- Barrel of an air cylinder with a 3/4 in (19.05 mm) bore. Two rubber U-cups on an 18.85 mm piston run in it for 5 million cycles.
- Datum: the rear flange face. The front flange face is 113.5 mm ahead.
- From each flange a spigot 7 mm long enters the barrel. It is 18.05 mm across for 1.5 mm, widens to 19.01 mm by 2.5 mm, and carries a 17 × 1 mm O-ring from 4 to 5.5 mm.
- Nothing else ties the two ends together: the barrel takes 236 N of pull at 8.3 bar.
- Switches strapped outside must sense a magnet on the piston.
- It lies in a slot 38.1 mm wide, with room wanted for switches on both sides.
- Filtered but possibly damp air. 1,200 needed yearly.

The magnet has to be felt through the wall and the air may be damp, which points to 304: it resists rust and is practically non-magnetic. Drawn tube, 13/16 in outside, needs only facing and honing. Honing gives the seals a smooth track.

The wall is 0.79 mm. Hoop stress at 8.3 bar is 0.83 × 19.05 / (2 × 0.79) = 10 MPa, so pressure doesn't set the thickness. A wall this thin can be rolled inward. Both ends go 0.5 mm down into the spigots' grooves and carry the 236 N without threads or tie rods.

Each mouth has a 15 degree cone, 0.3 mm a side, that leads the O-ring in before rolling. In the slot, 8.7 mm stays free on each side for switches.

The model, in CadQuery:

```python
"""Cylinder tube. Both ends are rolled into the grooves of head and cap. Origin: the rear end."""

import math
import cadquery as cq

INCH = 25.4
BORE = 3 / 4 * INCH
TUBE_D, TUBE_L = 13 / 16 * INCH, 113.5
ROLL_DEPTH, ROLL_FLAT, ROLL_L = 0.5, 1.5, 2.5
SEAL_LEAD, SEAL_LEAD_ANGLE = 0.3, 15  # a side: the cones begin clear of the O-rings
SEAL_LEAD_L = SEAL_LEAD / math.tan(math.radians(SEAL_LEAD_ANGLE))

rolled = ROLL_DEPTH

stations = [(2 * rolled, 0), (2 * rolled, ROLL_FLAT), (0, ROLL_L),
            (0, TUBE_L - ROLL_L), (2 * rolled, TUBE_L - ROLL_FLAT), (2 * rolled, TUBE_L)]
bore_stations = [(2 * (rolled - SEAL_LEAD), 0), (2 * rolled, SEAL_LEAD_L),
                 *stations[1:-1],
                 (2 * rolled, TUBE_L - SEAL_LEAD_L), (2 * (rolled - SEAL_LEAD), TUBE_L)]

outside = [((TUBE_D - less) / 2, z) for less, z in stations]
inside = [((BORE - less) / 2, z) for less, z in bore_stations]

result = (
    cq.Workplane("XZ")
    .polyline(outside + inside[::-1])
    .close()
    .revolve(360, (0, 0, 0), (0, 1, 0))
)
```
